Two carriages a year each need a plate that holds a rack-and-pinion gearbox at a 96 mm square window in the deck, with corners of 10 mm radius. On one carriage the plate lies on top of the deck. On the other it is bolted underneath, and the gearbox's flange, 90 mm square with corners of 6 mm radius, stands in the window. The gearbox axis is the datum, with x along the rack.

The gearbox has an 80 mm pilot, 8 mm long, and four M6 screws on a 100 mm circle at 45° to x. Its pinion is 78 mm across the tips. The deck has M8 threads at x = ±64 and y = ±30 mm. At peak, the teeth push with 4 kN along x and 1.5 kN along y. The fitter must be able to move the pinion 3 mm either way along y to set the mesh, and to take out the gearbox with its pinion on. Rail blocks nearby leave room for 180 × 125 mm.

Mesh setting decides the form: a separate plate that slides on the deck. Its four slots are 9 mm wide and allow 3 mm of movement each way along y. Along x, where the 4 kN acts, they are no longer than the screws need. Four M8 screws, each clamping with about 16 kN, grip with roughly 9.6 kN at a friction of 0.15, so the mesh stays put. Where the plate hangs under the deck, a 96 mm window would just miss the full movement: the flange's corners would meet the window's after 2.9 mm. The decks' designer is therefore asked to cut both windows 98 mm square, with the same 10 mm corners, which leaves 1 mm free at the full 3 mm.

The bore is 80.15 mm. It centres the pilot and also lets the 78 mm pinion pass, so the gearbox comes out complete. The M6 threads lie inside the deck's window, where screw ends meet nothing.

At 160 × 110 mm the plate overlaps the window on all sides and stays within the room given. It is 10 mm S355: deeper than the pilot, with 10 mm of thread for the M6 screws. The blank is laser-cut. The bore and threads follow in one set-up, so that they stay concentric.

CAD program (OpenSCAD, mm):

```openscad
// Small drive plate.

$fn = 96;

eps = 0.01;

// Small gearbox
gearbox_pilot = 80;
gearbox_circle = 100;
gearbox_screw = 6;
gearbox_screws = 4;

// Small drive plate
size = [160, 110, 10];
corner = 8;
slots = [128, 60];
screw_clear = 9;  // M8

adjust = 6;
seat_play = 0.15;  // round a gearbox's pilot in a milled seat

module grid(dx, dy) {
    for (i = [-1, 1], j = [-1, 1])
        translate([i * dx / 2, j * dy / 2])
            children();
}

module bolt_circle(d, count, start = 0.5) {
    for (k = [0 : count - 1])
        rotate((k + start) * 360 / count)
            translate([d / 2, 0])
                children();
}

// Slot along y, length between the centres of its ends
module slot(length, d) {
    hull()
        for (y = [-length / 2, length / 2])
            translate([0, y])
                circle(d = d);
}

module rounded_rectangle(x, y, r) {
    offset(r = r)
        square([x - 2 * r, y - 2 * r], center = true);
}

// Hole right through the plate, along z
module hole(d) {
    translate([0, 0, -eps])
        cylinder(d = d, h = size[2] + 2 * eps);
}

// The bore for a gearbox's pilot and its screw holes
module gearbox_seat(play = seat_play) {
    hole(gearbox_pilot + play);
    bolt_circle(gearbox_circle, gearbox_screws)
        hole(gearbox_screw);
}

module plate() {
    difference() {
        linear_extrude(height = size[2])
            difference() {
                rounded_rectangle(size[0], size[1], corner);
                grid(slots[0], slots[1])
                    slot(adjust, screw_clear);
            }
        gearbox_seat();
    }
}

plate();
```
